- Joins the underside of an instrument's top frame to a sensor ring below and outside it; six stand round the axis.
- Datum: the frame's underside, with radii from the instrument's axis and the column's own radial line as centre.
- Top: four M6 threads in the frame at radii 458 and 474 mm, 26 mm either side of the line.
- Bottom: the ring's upper face lies 460 mm lower, with four M6 threads at radii 589 and 607 mm, again 26 mm either side.
- A sensor bracket begins at radius 628 mm on the ring. 60 mm either side of the line is free.
- Load: 2 kg of ring and sensors, and 70 N sideways at the ring when someone knocks it. It must not bend permanently.
- Indoor dome air, 0 to 20 °C.
- 12 a year.

The two screw faces are parallel but 132 mm apart in radius, so one strip with a tab at each end joins them without welding. It is laser-cut from 5 mm 5052-H32, which bends well at the 8 mm inside radius used, and is 80 mm wide to take the screw patterns.

A bare strip is too soft radially. With both ends held, 70 N would move the ring by 70 × 458³ / (12 × 70,000 × 833) = 9.6 mm. One long edge is therefore bent outward into a rib that stands 39.5 mm off the web.

The rib stops 22 mm short of each tab's bend line, so the bends don't run into each other. There the plain 80 × 5 section carries the load. Even as a cantilever it sees 70 × 460 / 333 = 97 MPa, about half the yield strength. All eight holes are 6.6 mm clearance and are cut in the flat.

CAD program (OpenSCAD, mm):

```openscad
// Column. The origin lies on the instrument's axis, level with the ring's upper face, 460 mm below the frame's underside.
// x runs outward along the column's radial line, and z up.

$fn = 96;
eps = 0.01;

CLEAR_6 = 6.6;

function grid(x, y, centre = [0, 0]) =
    [for (i = [-1, 1], j = [-1, 1]) centre + [i * x, j * y]];

TOP = 1200;
STAR_DEPTH = 55;
UNDER = TOP - STAR_DEPTH;
COLUMN_WIDTH = 80;
COLUMN_THICK = 5;
COLUMN_BEND = 8;
COLUMN_RIB = 42;
RIB_END = 22;
RING_TOP = 685;
COLUMN_PATH = [
    [448, UNDER - COLUMN_THICK / 2],
    [503, UNDER - COLUMN_THICK / 2],
    [558, RING_TOP + COLUMN_THICK / 2],
    [620, RING_TOP + COLUMN_THICK / 2]
];
COLUMN_TOP_SCREWS = grid(8, 26, [466, 0]);
COLUMN_FOOT_SCREWS = grid(9, 26, [598, 0]);

function heading(a, b) = atan2(b.y - a.y, b.x - a.x);
function left(angle) = [-sin(angle), cos(angle)];
function reversed(points) = [for (i = [len(points) - 1 : -1 : 0]) points[i]];

// One face of the bent sheet: side is 1 on the left of the path, -1 on the right.
function face(path, thick, radius, side) =
    let (
        last = len(path) - 1,
        ways = [for (k = [0 : last - 1]) heading(path[k], path[k + 1])]
    )
    [
        path[0] + side * thick / 2 * left(ways[0]),
        for (k = [1 : last - 1])
            let (
                a = ways[k - 1],
                b = ways[k],
                r = sign(b - a) * (radius + thick / 2),
                centre = path[k] + r * (left(a) + left(b)) / (1 + cos(b - a)),
                steps = ceil($fn * abs(b - a) / 360)
            )
            for (i = [0 : steps])
                centre + (side * thick / 2 - r) * left(a + (b - a) * i / steps),
        path[last] + side * thick / 2 * left(ways[last - 1])
    ];

// The section of sheet that is bent along a middle line, with this inside radius.
module folded(path, thick, radius) {
    polygon(concat(
        face(path, thick, radius, -1),
        reversed(face(path, thick, radius, 1))
    ));
}

module bore(points, z, d, depth) {
    for (p = points)
        translate([p.x, p.y, z - eps])
            cylinder(d = d, h = depth + 2 * eps);
}

path = [for (p = COLUMN_PATH) [p.x, p.y - RING_TOP]];
high = path[1];
low = path[2];
way = high - low;
edge = -COLUMN_WIDTH / 2;
bend = COLUMN_BEND + COLUMN_THICK / 2;

difference() {
    union() {
        rotate([90, 0, 0])
            linear_extrude(height = COLUMN_WIDTH, center = true)
                folded(path, COLUMN_THICK, COLUMN_BEND);

        // The rib runs along the sloping part of the sheet.
        translate([low.x, 0, low.y])
            rotate([0, atan2(way.x, way.y), 0])
                translate([0, 0, RIB_END])
                    linear_extrude(height = norm(way) - 2 * RIB_END)
                        folded([[0, edge + 5], [0, edge - bend], [COLUMN_RIB, edge - bend]],
                               COLUMN_THICK, COLUMN_BEND);
    }
    bore(COLUMN_TOP_SCREWS, UNDER - RING_TOP - COLUMN_THICK, CLEAR_6, COLUMN_THICK);
    bore(COLUMN_FOOT_SCREWS, 0, CLEAR_6, COLUMN_THICK);
}
```
